A manipulator's forearm bolts up under its elbow spindle, and this piece makes the joint. Above it is the spindle's 150 mm flange with a 60 mm spigot, a 3 mm brake disc in between, and six M10 threads 62 mm from the axis, at 60, 90 and 120 degrees to either side of the arm's centre line. Below, a 90 mm tube is welded on, and 22 mm further down an 80 mm wide arm runs out from that tube. The joint carries 1.57 kN·m of bending and about 2 kN of hanging weight. Sixty a year are wanted.

A flat ring is all that the joint needs: 150 mm across, to match the spindle's flange, and laser-cut from 12 mm S355 that welds to the tube.

Under load the joint tips about the tube's far edge, 45 mm behind the axis, since the ring's rim is too flexible to bear there. The bolts lie in pairs 76, 45 and 14 mm from that edge, and with the weight counted in, the most loaded one pulls with about 7.9 kN. It sits 17 mm outside the tube. That bends the ring with about 134 N·m. Spread over some 45 mm of its width, 12 mm of thickness keeps this near 125 MPa, about a third of the steel's yield strength.

The 60.3 mm bore centres the arm on the spigot and leaves the middle open. The six 11 mm holes lie in two groups beside the arm, none over it. Even the nearest bolt is 54 mm from the centre line, so its head clears the 80 mm arm by about 4 mm and can be reached from below.

The model, in CadQuery:

```python
"""Arm flange."""

import math
import cadquery as cq

BOTH = (1, -1)
CLEAR = {4: 4.5, 5: 5.5, 6: 6.6, 8: 9, 10: 11, 12: 13, 16: 16.5}


def polar(r, angle):
    return r * math.cos(math.radians(angle)), r * math.sin(math.radians(angle))


SPIGOT_D = 60
ELBOW_FLANGE_D = 150
ELBOW_FLANGE_T = 12
ELBOW_BOLTS = [polar(62, s * a) for s in BOTH for a in (60, 90, 120)]

d = ELBOW_FLANGE_D
bore = SPIGOT_D + 0.3
t = ELBOW_FLANGE_T

ring = (
    cq.Workplane("XY")
    .circle(d / 2)
    .circle(bore / 2)
    .extrude(t)
    .cut(cq.Workplane("XY").pushPoints(ELBOW_BOLTS).circle(CLEAR[10] / 2).extrude(t))
)

result = ring
```
